This is the middle section of a 2.5 N m servo in a robot's elbow. It holds the stator, carries its heat away and joins the motor's front flange to its rear plate. One per robot, 3,000 a year.

Measure z from the front joint face, backward:
- Front flange: recess 79 across, 2.2 deep. Rear plate, at z = 78: spigot 78.96 across, 2 high.
- Stator: 76 across, from z = 15 to 57, glued in. Its windings stand out 5 at each end, within 64 across.
- Brake: 68 across, screwed into the front flange; it reaches into the case as far as z = 8.
- Four M4 tie bolts run the whole length on radius 43, at -22.5° and every 90° from there.
- A power connector with an M16 × 1.5 thread enters at z = 66, at 0°. An M4 earth screw sits inside at z = 66, at 135°.
- The housing round the motor leaves 105 across.

Peak motor torque is 6.8 N m.

Heat decides the material: the stator's only good way out is through this wall. A356 conducts well, casts in a permanent die and bores cleanly.

The body is eight-sided, 90 across flats at mid-length, with 1.1° of draft toward both ends. Four of the corners hold the tie bolts in 4.5 mm holes. The connector sits on a flat. The draft alone would tilt this seat by 1.1°, and the connector's 25 mm flange would gape by 0.5 mm at one side. So that flat is cast 1.5 mm proud from mid-length to the rear face, then milled parallel to the motor's axis, 45 mm from it. At that height the flange also clears the rear plate's edge. At the connector the wall is about 7 mm, enough for its fine thread.

Inside, a bored seat of 76.05 leaves 0.05 for adhesive. The bond is lightly loaded: 6.8 / (π × 0.076² / 2 × 0.042) = 18 kPa. A lip 2.5 mm high at z = 15 stops the stator at the right depth, and its 71 mm opening clears the windings, and the brake by 1.5 mm all round.

A 78.96 spigot at the front and a 79 recess at the back keep flange, case and rear plate in line, so both shaft bearings stay on one axis.

The model, in build123d:

```python
"""Small stator case. Here z runs backward from the motor's mounting face, so the front joint face lies at z = 30."""

import math
from typing import NamedTuple
from build123d import *

PITCH = {3: 0.5, 4: 0.7, 5: 0.8, 6: 1, 8: 1.25, 10: 1.5, 12: 1.75}
CLEARANCE = {3: 3.4, 4: 4.5, 5: 5.5, 6: 6.6, 8: 9, 10: 11, 12: 13.5}
CAP_HEAD = {3: (5.5, 2.5), 4: (7, 3), 5: (8.5, 4), 6: (10, 5), 8: (13, 6), 10: (16, 8), 12: (18, 10)}  # ISO 4762: head, key
X, Y, Z = Vector(1, 0, 0), Vector(0, 1, 0), Vector(0, 0, 1)
CUT = Mode.SUBTRACT
DRAFT = 1.1
SLOPE = math.tan(math.radians(DRAFT))
PILOT_FIT = 0.04  # off the diameter of a pilot, H7/h6
LEAD_IN = 0.5


def pilot_radius(seat):
    """A pilot slides into its seat."""
    return (seat - PILOT_FIT) / 2


def polar(r, angle):
    return r * math.cos(math.radians(angle)), r * math.sin(math.radians(angle))


def spaced(r, count, start=0, centre=(0, 0), over=360):
    return [(centre[0] + u, centre[1] + v) for u, v in (polar(r, start + over * k / count) for k in range(count))]


def level(axis, value):
    """The plane across an axis; its sketch runs in (y, z), (x, z) or (x, y)."""
    return {"X": Plane.YZ.offset(value), "Y": Plane.XZ.offset(-value), "Z": Plane.XY.offset(value)}[axis]


def on(axis, value, spots):
    return [level(axis, value).from_local_coords(s) for s in spots]


def frame(origin, z, x):
    return Plane(origin, x, z).location


def spot(place, point):
    return (place * Pos(Vector(point))).position


def way(place, direction):
    return (spot(place, direction) - place.position).normalized()


class Holes(NamedTuple):
    """Like holes that start at the points at; out points out of the metal."""
    at: list
    out: Vector
    d: float
    depth: float
    thread: float = 0
    head: tuple = ()
    sink: float = 0
    through: bool = False
    reamed: bool = False
    fine: float = 0

    @property
    def pitch(self):
        return self.fine or PITCH[self.d]

    @property
    def drilled(self):
        return round(self.d - self.pitch + 0.001, 1) if self.thread else round(self.d - 0.2 * self.reamed, 1)

    def seen_from(self, place):
        return self._replace(at=[spot(place.inverse(), p) for p in self.at], out=way(place.inverse(), self.out))

    def threads(self):
        return [{"male": False, "d": self.d, "pitch": self.pitch, "from": p, "to": p - self.out * self.thread} for p in self.at if self.thread]


def tapped(at, out, d, length, through=False, fine=0):
    return Holes(at, out, d, length if through else length + 2 * PITCH[d], length, through=through, fine=fine)


class Screws(NamedTuple):
    """A screwed joint: at lies on the joint face, out points to the heads, grip is what they clamp, sunk their counterbore."""
    at: list
    out: Vector
    d: int
    length: int
    grip: float
    sunk: float = 0
    kind: str = "ISO4762"
    wall: float = 0  # tapped right through a wall of this thickness
    washer: float = 0

    @property
    def clear(self):
        return Holes([p + self.out * (self.grip + self.sunk) for p in self.at], self.out, CLEARANCE[self.d], self.grip + self.sunk,
                     head=(CAP_HEAD[self.d][0] + (0.5 if self.d < 6 else 1), self.sunk) if self.sunk else (), sink=2.24 * self.d * (self.kind == "ISO10642"), through=True)

    @property
    def behind(self):
        """The clearance holes, drilled from the joint face."""
        return Holes(self.at, -self.out, CLEARANCE[self.d], self.grip, through=True)

    @property
    def tapped(self):
        return tapped(self.at, self.out, self.d, self.wall or math.ceil(2 * (self.length - self.grip - self.washer + 1.5 * PITCH[self.d])) / 2, bool(self.wall))

    @property
    def seats(self):
        return [Plane(p + self.out * (self.grip + self.washer), z_dir=self.out).location for p in self.at]

    def placed(self, *places):
        return self._replace(at=[spot(place, p) for place in places for p in self.at], out=way(places[0], self.out))


class Ring(NamedTuple):
    """A bearing or seal."""
    bore: float
    outside: float
    width: float
    rollers: bool = False
    floats: bool = False


SPIGOT = 2
END_PLATE = 6
BOARD_BOSS = 10
SENSOR_ROOM = 2.5
SEAL_SHOULDER = (2, 1)  # width and thickness of the shoulder between shaft seal and front bearing
SHAFT_END = -22
BOND = 0.05
BOARD_THICK = 1.6
BOARD_SCREW_CIRCLE = 24
LUG, LOCK_WASHER = 0.8, Ring(4.3, 8, 0.5)  # a ring terminal's thickness; DIN 6798
MOTOR_EARTH_ANGLE = 135  # the earth screw stands inside the case, level with the power socket
MAGNET_HOLDER = (10, 6)
CAP_FLATS = 73
CAP_LUG = 3
CAP_SCREW_CIRCLE = 43.5
CAP_SOCKET = 17


class Servo(NamedTuple):
    square: float
    plate: float
    pilot: tuple  # diameter, height
    bolts: tuple  # thread, length, radius
    seams: tuple  # where flange, cases and end plate meet
    ties: tuple  # thread, length, radius
    stator: tuple  # outside, bore, start, length
    end_turns: float  # how far the winding stands out of the stack
    brake: tuple  # diameter, start, length, screw, screw length, screw radius
    bearing: Ring
    seal: Ring
    shaft: tuple  # output, brake seat, its flats, rotor seat
    key: int
    draw_bolt: int
    sockets: tuple  # z of the power socket and, if there is one, of the brake's

    @property
    def back(self):
        return self.seams[-1] + END_PLATE

    @property
    def spigot(self):
        return self.stator[0] + 3

    @property
    def seal_floor(self):
        return self.seal.width - self.pilot[1]

    @property
    def front_bearing(self):
        return self.seal_floor + SEAL_SHOULDER[1]

    @property
    def rear_bearing(self):
        return self.seams[-1] - SPIGOT

    @property
    def shaft_top(self):
        return self.back + BOARD_BOSS - SENSOR_ROOM - MAGNET_HOLDER[1]

    @property
    def mounting(self):
        return Screws(on("Z", 0, spaced(self.bolts[2], 4, 45)), Z, self.bolts[0], self.bolts[1], self.plate)

    @property
    def tie_bolts(self):
        return Screws(on("Z", self.seams[0], spaced(self.ties[2], 4, -22.5)), Z, self.ties[0], self.ties[1], self.back - 3 - self.seams[0], 3)

    @property
    def brake_screws(self):
        return Screws(on("Z", self.brake[1], spaced(self.brake[5], 3, 60)), Z, self.brake[3], self.brake[4], self.brake[2] - 8, 8)

    @property
    def board_screws(self):
        return Screws(on("Z", self.back + BOARD_BOSS, spaced(BOARD_SCREW_CIRCLE, 3, 60)), Z, 3, 8, BOARD_THICK)

    @property
    def cap_screws(self):
        return Screws(on("Z", self.back, spaced(CAP_SCREW_CIRCLE, 4, 22.5)), Z, 3, 8, CAP_LUG, wall=END_PLATE + SPIGOT * (self.spigot > 2 * CAP_SCREW_CIRCLE))

    @property
    def shaft_thread(self):
        return tapped([Z * SHAFT_END], -Z, self.draw_bolt, 13)

    @property
    def earth(self):
        seat = math.sqrt(((self.stator[0] + BOND) / 2) ** 2 - (LOCK_WASHER.outside / 2) ** 2)
        return Rot(0, 0, MOTOR_EARTH_ANGLE) * frame((seat, 0, self.sockets[0]), -X, -Y)

    @property
    def earth_screw(self):
        return Screws([self.earth.position], way(self.earth, Z), 4, 8, LOCK_WASHER.width + LUG)

    @property
    def earth_hole(self):
        return tapped([Vector(*polar(self.square / 2, MOTOR_EARTH_ANGLE), self.sockets[0])], -self.earth_screw.out, self.earth_screw.d, (self.square - self.stator[0]) / 2 + 0.5, True)

    def socket(self, kind):
        if kind == "encoder":
            return frame((CAP_FLATS / 2, 0, self.back + CAP_SOCKET), X, Y)
        return frame((self.square / 2, 0, self.sockets[kind == "brake"]), X, Y)

    def socket_hole(self, kind):
        d, pitch = POWER_THREAD if kind == "power" else SIGNAL_THREAD
        return tapped([self.socket(kind).position], X, d, (self.square - self.stator[0]) / 2 + (1 if kind == "power" else 3), True, pitch)


POWER_THREAD, SIGNAL_THREAD = (16, 1.5), (10, 0.75)
SMALL = Servo(90, 9, (80, 3), (6, 20, 50), (30, 108), (4, 90, 43), (76, 51, 45, 42), 5, (68, 13, 25, 4, 25, 28), Ring(15, 32, 9), Ring(15, 26, 6), (14, 19, 16, 24), 5, 5, (96,))


def outline(corners):
    """A sketch through corners (u, v) or (u, v, radius)."""
    points, ends = [Vector(c[:2]) for c in corners], []
    for k, c in enumerate(corners):
        p, r = points[k], c[2] if len(c) > 2 else 0
        a, b = (points[k - 1] - p).normalized(), (points[(k + 1) % len(points)] - p).normalized()
        half = math.radians(a.get_angle(b)) / 2
        ends.append((p + a * (r / math.tan(half)), p + (a + b).normalized() * (r / math.sin(half) - r), p + b * (r / math.tan(half))) if r else (p,))
    edges = [Edge.make_three_point_arc(*e) for e in ends if len(e) == 3]
    edges += [Edge.make_line(a[-1], b[0]) for a, b in zip(ends, ends[1:] + ends[:1]) if (a[-1] - b[0]).length > 1e-6]
    return Face(Wire(edges))


def octagon(flats, radius=0):
    return [(*p, radius) for p in spaced(flats / 2 / math.cos(math.pi / 8), 8, 22.5)]


def tapered(axis, *sections, mode=Mode.ADD, at=Location()):
    """A ruled loft through (level, outline) pairs."""
    loft([at * level(axis, value).location * outline(corners) for value, corners in sections], ruled=True, mode=mode)


def chamfered(profile):
    """A profile's points; a third number is the chamfer at that corner."""
    points = []
    for k, c in enumerate(profile):
        p = Vector(c[:2])
        points += [p + (Vector(n[:2]) - p).normalized() * c[2] for n in (profile[k - 1], profile[(k + 1) % len(profile)])] if len(c) > 2 else [p]
    return [(round(p.X, 4), round(p.Y, 4)) for p in points]


def turned(profile, mode=Mode.ADD, at=Location()):
    """Revolves a profile of (radius, z) about z."""
    revolve(at * Plane.XZ.location * outline(chamfered(profile)), Axis(at.position, way(at, Z)), mode=mode)


def drill(*groups, above=0.5):
    """Cuts groups of holes; a blind one ends in the drill's point."""
    for h in groups:
        r, core = h.d / 2, h.drilled / 2
        mouth = [(h.head[0] / 2, above), (h.head[0] / 2, -h.head[1]), (r, -h.head[1])] if h.head else [(h.sink / 2, above), (h.sink / 2, 0), (r, r - h.sink / 2)] if h.sink else [(r, above)]
        full = h.thread or h.depth - 0.5 * h.reamed
        end = [(r, -h.depth), (0, -h.depth)] if h.through else [*([(r, -full), (core, -full)] if core < r else []), (core, -h.depth), (0, -h.depth - 0.364 * core)]
        tool = Solid.revolve(Plane.XZ.location * outline([(0, above), *mouth, *end]), 360, Axis.Z)
        add([Plane(p, z_dir=h.out).location * tool for p in h.at], mode=CUT)


def seated(corners, seat):
    """An octagon's corners, with the side on +x moved out to a seat."""
    x, y, r = corners[0]
    return [(seat, y - (seat - x), r), *corners[1:-1], (seat, (seat - x) - y, r)]


def servo_barrel(servo, start, end, below=0, above=0):
    """An eight-sided section of the motor's body, with draft from its middle."""
    middle = (start + end) / 2
    front, widest, rear = ((z, octagon(servo.square - 2 * abs(z - middle) * SLOPE, 4)) for z in (start - below, middle, end + above))
    # The power connector's seat: cast 1.5 proud behind the middle, and milled parallel to the axis
    tapered("Z", front, widest, (rear[0], seated(rear[1], servo.square / 2)))


def case_bore(servo, k):
    start, end = servo.seams[k:k + 2]
    seat = (servo.stator[0] + BOND) / 2
    shoulder = [(seat, servo.stator[2]), (seat - 2.5, servo.stator[2]), (seat - 2.5, start - SPIGOT - 1)] if k == 0 else [(seat, start - SPIGOT - 1)]
    return [(servo.spigot / 2, end + 1), (servo.spigot / 2, end - SPIGOT - 0.2), (seat, end - SPIGOT - 0.2, LEAD_IN), *shoulder]


def case_holes(servo, k):
    start, end = servo.seams[k:k + 2]
    return [Holes([Vector(p.X, p.Y, end) for p in servo.tie_bolts.at], Z, CLEARANCE[servo.ties[0]], end - start, through=True), *[servo.socket_hole("power"), servo.earth_hole] * (end == servo.seams[-1])]


def spigot(servo, z):
    turned([(0, z), (pilot_radius(servo.spigot), z), (pilot_radius(servo.spigot), z - SPIGOT, 0.3), (0, z - SPIGOT)])


servo = SMALL
k = 0

with BuildPart() as case:
    servo_barrel(servo, *servo.seams[k:k + 2])
    spigot(servo, servo.seams[k])
    bore = case_bore(servo, k)
    turned([(0, bore[0][1]), *bore, (0, bore[-1][1])], CUT)
    drill(*case_holes(servo, k))

result = case.part
```
